- End wall of a sheet-metal hood on a satellite's roof, which covers the raised end of a telescope. Two a year, one at each end.
- Hood profile, outside: 1,493 long at the roof, 590 at the top, 645 high, both slopes at 55°.
- A 1.5 mm skin lies over the top and slopes, and belongs within that profile.
- The wall's outer face stands 450 from the hood's middle. The roof sheet below reaches 40 further in, and then an opening begins.
- It carries its share of hood and antenna mast, about 18 kg in all, at 7 g.
- It should also help to stiffen the roof: nothing may resonate below 35 Hz.
- No light may pass at its joints.

As a deep upright plate, this wall is much stiffer than the roof it stands on, provided its edges are well joined. I make it from 1.5 mm 5052-H32, laser-cut and bent, with a 25 mm lip along each of its four edges.

All lips turn inward. The lower one lands on the 40 mm of roof sheet, and the other three lie under the skin, giving broad surfaces to bond. Such a joint also blocks light, where a butt joint of thin sheet would not. The lips stop short of the corners, and the gaps left there have to be covered. Along the top and slopes the bent wall stands in by the skin's thickness, so the finished hood keeps its outer profile.

Square to its own face, the sheet alone is too limp. Bare between the lips, it drums at about 13 Hz if its edges are taken as hinged, and at about 25 Hz if they are clamped, against the 35 Hz asked for. So four upright ribs of 25 x 25 x 2 aluminium angle are bonded to its inner face, 150 and 450 either side of the middle. They run from lip to lip, and stop just clear of the bends. The fields between them are 300 wide. With the thermal blanket's mass and hinged edges, such a field comes to about 46 Hz, and a rib carrying its 300 mm of wall to about 73 Hz. Together that makes 1/√(1/46² + 1/73²), or about 39 Hz. The ribs add about 0.55 kg to each wall, which brings hood and mast to about 19 kg.

The shape is symmetrical about its middle, so the same part, turned round, closes the other end. It is painted dark.

The part in FreeCAD (millimetres):

```python
"""Hood side, drawn lying down: x runs along the wall from its middle, y up from the roof sheet, z outward. The outer face is at z = 1.5."""

import math
import FreeCAD as App
import Part
from FreeCAD import Vector


def sin(degrees):
    return math.sin(math.radians(degrees))


def cos(degrees):
    return math.cos(math.radians(degrees))


def tan(degrees):
    return math.tan(math.radians(degrees))


HOOD_T = 1.5
HOOD_FLAT = 295
HOOD_SLOPE = 55
HOOD_H = 645
HOOD_LIP = 25
HOOD_SIDE_RIB, HOOD_SIDE_RIBS = (25, 2), (-450, -150, 150, 450)  # angle (leg, wall) and its places; without it the sheet drums below 35 Hz
HOOD_RUN = HOOD_H / tan(HOOD_SLOPE)


def polygon(points):
    corners = [Vector(x, y, 0) for x, y in points]
    return Part.Face(Part.makePolygon(corners + corners[:1]))


def setback(t, angle):
    """From the start of a bend (inside radius t) to the corner of the outer faces."""
    return 2 * t * tan(abs(angle) / 2)


def flange(a, b, t, length):
    """Bends down square from the edge a to b of a sheet that lies left of it, on z = 0. The leg is straight for length after the bend."""
    along = (b - a).normalize()
    out = Vector(along.y, -along.x, 0)

    def at(u, z):
        return a + out * u + Vector(0, 0, z)

    def bend(radius):
        middle = at(radius * cos(45), radius * sin(45) - t)
        return Part.Arc(at(0, radius - t), middle, at(radius, -t)).toShape()

    tip = -t - length
    cross = Part.Wire([
        bend(2 * t),
        Part.LineSegment(at(2 * t, -t), at(2 * t, tip)).toShape(),
        Part.LineSegment(at(2 * t, tip), at(t, tip)).toShape(),
        Part.LineSegment(at(t, tip), at(t, -t)).toShape(),
        bend(t),
        Part.LineSegment(at(0, 0), at(0, t)).toShape(),
    ])
    return Part.Face(cross).extrude(b - a)


def hood_outline(less):
    """The hood from the side, less inside its outer faces."""
    foot, top = HOOD_FLAT + HOOD_RUN - less / sin(HOOD_SLOPE) - less / tan(HOOD_SLOPE), HOOD_FLAT - less * tan(HOOD_SLOPE / 2)
    return [(-foot, less), (foot, less), (top, HOOD_H - less), (-top, HOOD_H - less)]


def make_hood_side():
    back = setback(HOOD_T, 90)
    corners = [(x, max(y - HOOD_T, back) if y < HOOD_H / 2 else y) for x, y in hood_outline(HOOD_T + back)]
    corners[:2] = [(x + math.copysign(HOOD_T / tan(HOOD_SLOPE), x), y) for x, y in corners[:2]]
    sheet = polygon(corners).extrude(Vector(0, 0, HOOD_T))
    parts = []
    for x in HOOD_SIDE_RIBS:  # bonded to the inner face, one leg flat on it toward the middle; their ends stay 1 clear of the lips' bends
        for wide, deep in (HOOD_SIDE_RIB, HOOD_SIDE_RIB[::-1]):
            ends = [(t, min(corners[2][1], back + (corners[1][0] - abs(t)) * tan(HOOD_SLOPE)) - 1) for t in (x, x - math.copysign(wide, x))]
            rib = polygon([(ends[1][0], back + 1), (x, back + 1), *ends])
            parts.append(rib.extrude(Vector(0, 0, -deep)))
    for a, b, clear in zip(corners, corners[1:] + corners[:1], (130, 30, 30, 30)):
        a, b = Vector(*a), Vector(*b)
        step = (b - a).normalize() * clear
        parts.append(flange(a + step, b - step, HOOD_T, HOOD_LIP - back))
    return sheet.multiFuse(parts).removeSplitter()


result = make_hood_side()
Part.show(result)
```
